Holds the soft end of a palm strap to a rigid arm, on the side toward the wearer's hand. Datum: the tab's hand-side face, midway between the screws.

- Strap tab: rubber-like, 2.5 mm thick, 16.5 mm wide, ending 5.3 mm above the screw line.
- Two 4.2 mm holes in the tab, 9 mm apart across its width.
- The arm's face lies 2.57 mm behind the datum, with 1.7 mm pilot holes in line.
- Screws: 2.2 x 9 mm thread-forming, 4.2 mm heads, driven from the hand's side.
- Pull: 20 N along the strap, again and again. The screws must stay tight although the tab creeps.
- No sharp corners toward the hand.
- 1,500 a year.

Screws that clamp soft material slacken as it creeps. Here two sleeves pass through the tab and stop on the arm, so the screws pull up hard against plastic. Glass-filled nylon creeps little under them, and the plate and both sleeves come out of one mould.

The sleeves reach 2.27 mm below the plate. With their ends on the arm, the plate stands 0.3 mm behind where the tab's free face was: 0.07 mm of that closes the gap behind the tab, and 0.23 mm, or 9%, squeezes it, enough to grip it without crushing it.

They also carry the pull. At just under 4.2 mm across they fill the tab's holes, and 20 N / (2 x 4.2 x 2.27 mm) gives about 1 MPa on the rubber. Friction under the tight sleeves passes it on to the arm; if that slips, the screws take it.

The plate is 16.5 mm wide like the tab, 6.5 mm high and 1.5 mm thick, with 2 mm corners. The edge round its hand-side face has a 0.5 mm round, since a square one would be too sharp toward the hand. That leaves a flat 5.5 mm high, on which the 4.2 mm heads still seat fully.

CAD program (CadQuery, mm):

```python
"""Strap clamp. Its sleeves pass through the strap and stop on the arm: the screws come up hard, and the plate squeezes the tab by 9%.
A pull of 100 N bears on the sleeves with 5 MPa, the working 20 N with 1.
z = 0 is the plate's underside, 0.3 behind the brief's datum; z points to the hand, and x to the tab's end."""

import cadquery as cq

DRAFT = 1
CLEAR_D = 2.4
STRAP_T = 2.5
CLAMP, CLAMP_PITCH, CLAMP_SLEEVE, CLAMP_SQUEEZE = (6.5, 16.5, 1.5), 9, 4.2, 0.3  # high, wide, thick
CLAMP_EDGE = 0.5  # the round toward the hand

sleeve_tip = CLAMP_SQUEEZE - STRAP_T - 0.07
sleeves = (
    cq.Workplane("XY", origin=(0, 0, sleeve_tip))
    .rarray(1, CLAMP_PITCH, 1, 2)
    .circle((CLAMP_SLEEVE - 0.1) / 2)
    .extrude(-sleeve_tip, taper=-DRAFT)
)

clamp = (
    cq.Workplane("XY")
    .box(*CLAMP, centered=(True, True, False))
    .edges("|Z")
    .fillet(2)
    .faces(">Z")
    .edges()
    .fillet(CLAMP_EDGE)
    .union(sleeves)
    .faces(">Z")
    .workplane(origin=(0, 0, 0))
    .rarray(1, CLAMP_PITCH, 1, 2)
    .hole(CLEAR_D)
)

result = clamp
```
